The visible left forearm and open hand of our waiter robot, palm up, 150 a year. It carries no tray load, only knocks and wiping.

Datum is the elbow corner of the 25 mm steel tube inside it. The tube rises 21 degrees, turns 9 degrees inward and ends after 306 mm. A strip 19.3 mm wide and 7.94 mm thick goes on to the wrist, 335 mm along the same line. There it turns level and runs 46 mm on, close under the palm. The forearm slides on over tube and strip, together with a 3 mm cable, and must not rattle.

The palm's flat top lies 127 mm above the datum, under a metal plate. A steel pad of 31 x 12 x 3.04 mm passes through it, centred 26 mm ahead of the wrist. A 12 mm bar enters the hand from outside, 309 mm ahead and 114 mm up. The fingertips must stay hidden under the tray, within 424 mm ahead. At the elbow it joins an upper arm 75 mm wide.

A hollow hand with thumb, fingers and inner ribs can't leave a simple mould, and 150 a year won't pay for a complicated one. It is printed in PA12 powder, then painted.

The wall is 2.5 mm. Two saddles, 10 mm thick, sit 110 and 240 mm along the tube and are bonded to it with a 0.4 mm glue gap. Each is notched so that the strip and the cable pass when the forearm slides on.

A gap of 0.15 mm would be too tight. It makes a bore of 25.3 mm, which can come out of the printer at 25.0 mm, and the painted tube would jam in it. At 0.4 mm the bore is at least 25.5 mm, and two-part acrylic glue fills the gap while the palm is held up against its plate.

The palm is 2.4 mm thick, less than the steel pad, and its window leaves 0.4 mm round the pad. The metal should take the screws' force, but a print is true only to about 0.3 mm and paint adds up to 0.1 mm. Drawn to match the pad, at 3.04 mm, the palm could come out at 3.44 mm. A palm thicker than the pad takes that force itself, creeps and lets the screws work loose. The pad's sheet can also be 0.2 mm thin, which leaves 2.84 mm. At 2.4 mm the palm comes out at 2.8 mm at most and leaves the force to the pad, and the glue on the tube keeps it from rattling.

The bar gets a 14 mm hole, which leaves 1 mm all round. A 12.6 mm hole would leave 0.3 mm. That is too tight, as the window alone lets the hand sit 0.4 mm off its place, and the bar would press on the hand's wall.

The elbow end is cut to the upper arm's surface and bonded there. Slots 2 mm wide part the fingers, whose tips end 419 mm ahead.

The model, in CadQuery:

```python
"""Forearm left.

It is drawn in its place on the robot: x to the robot's left, y to its back, z up, and the elbow corner at ELBOW.
The last step moves that corner to the origin and turns the tube's line on to z.
"""

import math
import cadquery as cq

PLATE = 3.04
STOUT = 7.94
BOND = 0.15
TUBE_BOND = 0.4  # wider, so that a tight print still passes the painted tube
ARM_X = 197
ARM_WALL = 2.5
ARM_ROWS = [(853, 190, 202, -28, -16, 2), (858, 177, 215, -41, -3, 2), (872, 164, 228, -55, 11, 2), (895, 158, 233, -61, 17, 2.1), (930, 160, 233, -59, 17, 2.2), (990, 165, 233, -54, 21, 2.2),
            (1070, 170, 236, -50, 30, 2.3), (1135, 174, 240, -48, 39, 2.4), (1165, 165, 241, -48, 43, 2.5), (1195, 152, 242, -48, 46, 2.6), (1226, 150, 239, -44, 44, 2.6),
            (1242, 151, 231, -36, 36, 2.5), (1251, 155, 217, -23, 23, 2.4), (1254, 164, 203, -8, 8, 2.2)]
FOREARM_ROWS = [(20, 165, 227, 860, 922, 2), (60, 160, 222, 869, 936, 2), (120, 150, 212, 891, 958, 2), (200, 140, 196, 923, 987, 2), (265, 133, 183, 949, 1010, 2.1),  # place is -y, then x and z
                (300, 122, 181, 964, 1018, 2.3), (335, 112, 179, 977, 1020, 2.6), (375, 108, 176, 986, 1019, 2.8), (410, 109, 171, 992, 1016, 2.8), (428, 116, 162, 997, 1013, 2.5), (435, 128, 150, 1001, 1009, 2.2)]
PALM_Z, PALM_WALL, KNUCKLE_Y = 1011, 2.4, -384  # the palm stays thinner than its steel pad, which takes the screws' force
THUMB_ROOT, THUMB_TIP, THUMB_D = (128, -306, 996), (113, -358, 1000), 20
FINGER_GAPS = (125, 141, 157)
ELBOW, FORE_RISE, FORE_YAW = (ARM_X, -16, 884), 21, 9
ARM_TUBE_D = 25
FORE_SADDLES = (110, 240)
PALM_STRIP = 19.3
PALM_SCREWS = (17, 35)
PALM_PAD = (31, 12, 2)
BAR_Y, BAR_Z, BAR_D, BAR_IN = -325, 998, 12, 175


def eased(rows, count):
    """Rows at even steps, on curves that pass through the given ones and never overshoot them."""
    steps = [math.hypot(b[0] - a[0], max(abs(v - u) for u, v in zip(a[1:5], b[1:5]))) for a, b in zip(rows, rows[1:])]
    rates = [[(v - u) / h for u, v in zip(a, b)] for a, b, h in zip(rows, rows[1:], steps)]
    slopes = [rates[0], *([2 * p * q / (p + q) if p * q > 0 else 0 for p, q in zip(a, b)] for a, b in zip(rates, rates[1:])), rates[-1]]
    out = []
    for i in range(count):
        s, k = i * sum(steps) / (count - 1), 0
        while k < len(steps) - 1 and s > steps[k]:
            s, k = s - steps[k], k + 1
        t, h = s / steps[k], steps[k]
        out.append([(1 + 2 * t) * (1 - t) ** 2 * a + t * (1 - t) ** 2 * h * p + t * t * (3 - 2 * t) * b + t * t * (t - 1) * h * q for a, b, p, q in zip(rows[k], rows[k + 1], slopes[k], slopes[k + 1])])
    return out


def ring_points(h, x0, x1, y0, y1, n, count=24):
    """Points round one section, an oval of fullness n."""
    turns = [polar(1, 45 + 360 * k / count) for k in range(count)]
    reach = [(abs(c) ** n + abs(s) ** n) ** (-1 / n) for c, s in turns]
    return [cq.Vector((x0 + x1 + (x1 - x0) * c * r) / 2, (y0 + y1 + (y1 - y0) * s * r) / 2, h) for (c, s), r in zip(turns, reach)]


def closed_spline(points):
    return cq.Wire.assembleEdges([cq.Edge.makeSpline(points, periodic=True, parameters=list(range(len(points) + 1)))])


def skin(rows, inset, count, at):
    """A smooth solid through rows along the plane's z, or the one that lies inset inside it."""
    grid = [ring_points(*row) for row in eased(rows, count)]
    wires = []
    for i, ring in enumerate(grid):
        below, above = grid[max(i - 1, 0)], grid[min(i + 1, count - 1)]
        points = [p - (ring[(k + 1) % len(ring)] - ring[k - 1]).cross(above[k] - below[k]).normalized() * inset for k, p in enumerate(ring)]
        if i in (0, count - 1):
            points = [cq.Vector(p.x, p.y, sum(q.z for q in points) / len(points)) for p in points]
        wires.append(closed_spline([at.toWorldCoords(p) for p in points]))
    return cq.Solid.makeLoft(wires)


def slab(x=(-600, 600), y=(-600, 600), z=(-600, 2000)):
    """The room between limits, for trimming."""
    return cq.Solid.makeBox(x[1] - x[0], y[1] - y[0], z[1] - z[0], cq.Vector(x[0], y[0], z[0]))


def rod(d, start, way, length):
    """A round boss or hole from start along way."""
    return cq.Solid.makeCylinder(d / 2, length, cq.Vector(*start), cq.Vector(*way))


def grown(size, by):
    """A rounded rectangle's sizes, larger all round."""
    return size[0] + 2 * by, size[1] + 2 * by, size[2] + by


def polar(r, angle):
    return r * math.cos(math.radians(angle)), r * math.sin(math.radians(angle))


FORE_FLAT = cq.Vector(-math.sin(math.radians(FORE_YAW)), -math.cos(math.radians(FORE_YAW)), 0)
FORE_WAY = FORE_FLAT * math.cos(math.radians(FORE_RISE)) + cq.Vector(0, 0, math.sin(math.radians(FORE_RISE)))
WRIST = cq.Vector(*ELBOW) + FORE_WAY * ((PALM_Z - PLATE - STOUT / 2 - ELBOW[2]) / FORE_WAY.z)  # where the strip turns level
PAD_X = sum(PALM_SCREWS) / 2
FORE_PLANE = cq.Plane(ELBOW, (-FORE_FLAT.y, FORE_FLAT.x, 0), FORE_WAY)


def arm_skin(inset=0.0):
    return skin(ARM_ROWS, inset, 40, cq.Plane.named("XY"))


def forearm_skin(inset=0.0):
    return skin(FOREARM_ROWS, inset, 28, cq.Plane.named("XZ"))


def forearm_in_place():
    """The left forearm and open hand, palm up."""
    thumb = cq.Vector(*THUMB_TIP) - cq.Vector(*THUMB_ROOT)
    digit = (
        cq.Workplane("XZ")
        .moveTo(0, -THUMB_D / 2)
        .threePointArc(polar(THUMB_D / 2, -45), (THUMB_D / 2, 0))
        .lineTo(THUMB_D / 2, thumb.Length)
        .tangentArcPoint((0, thumb.Length + THUMB_D / 2), relative=False)
        .close()
        .revolve(360, (0, 0, 0), (0, 1, 0))
    )

    # bonded to the tube, with notches for the strip and the cable to pass
    saddle = (
        cq.Sketch()
        .rect(90, 90)
        .circle(ARM_TUBE_D / 2 + TUBE_BOND, mode="s")
        .push([(0, -11)])
        .rect(PALM_STRIP + 1, 22, mode="s")
        .reset()
        .push([(10.5, 0)])
        .rect(21, 8, mode="s")
        .reset()
    )
    cavity = cq.Workplane(obj=forearm_skin(ARM_WALL)).intersect(slab(y=(KNUCKLE_Y + 2, 0), z=(0, PALM_Z - PALM_WALL)))
    for along in FORE_SADDLES:
        cavity = cavity.cut(cq.Workplane(FORE_PLANE).workplane(offset=along).placeSketch(saddle).extrude(5, both=True))

    forearm = (
        cq.Workplane(obj=forearm_skin())
        .union(digit.val().moved(cq.Location(cq.Plane(THUMB_ROOT, normal=thumb))))
        .intersect(slab(y=(-600, -36), z=(0, PALM_Z)))
        .cut(cavity)
        .cut(arm_skin(-BOND))
    )
    for x in FINGER_GAPS:
        forearm = forearm.cut(slab((x - 1, x + 1), (-600, KNUCKLE_Y - 4)))

    # window for the palm pad
    length, width, radius = grown(PALM_PAD, 0.4)
    window = (
        cq.Workplane(cq.Plane(WRIST + FORE_FLAT * PAD_X, FORE_FLAT, (0, 0, 1)))
        .rect(length, width)
        .extrude(STOUT)
        .edges("|Z")
        .fillet(radius)
    )
    return forearm.cut(window).cut(rod(BAR_D + 2, (BAR_IN - 5, BAR_Y, BAR_Z), (1, 0, 0), 30))  # clears the bar wherever the window lets the hand sit


result = cq.Workplane(obj=forearm_in_place().val().moved(cq.Location(FORE_PLANE).inverse))
```
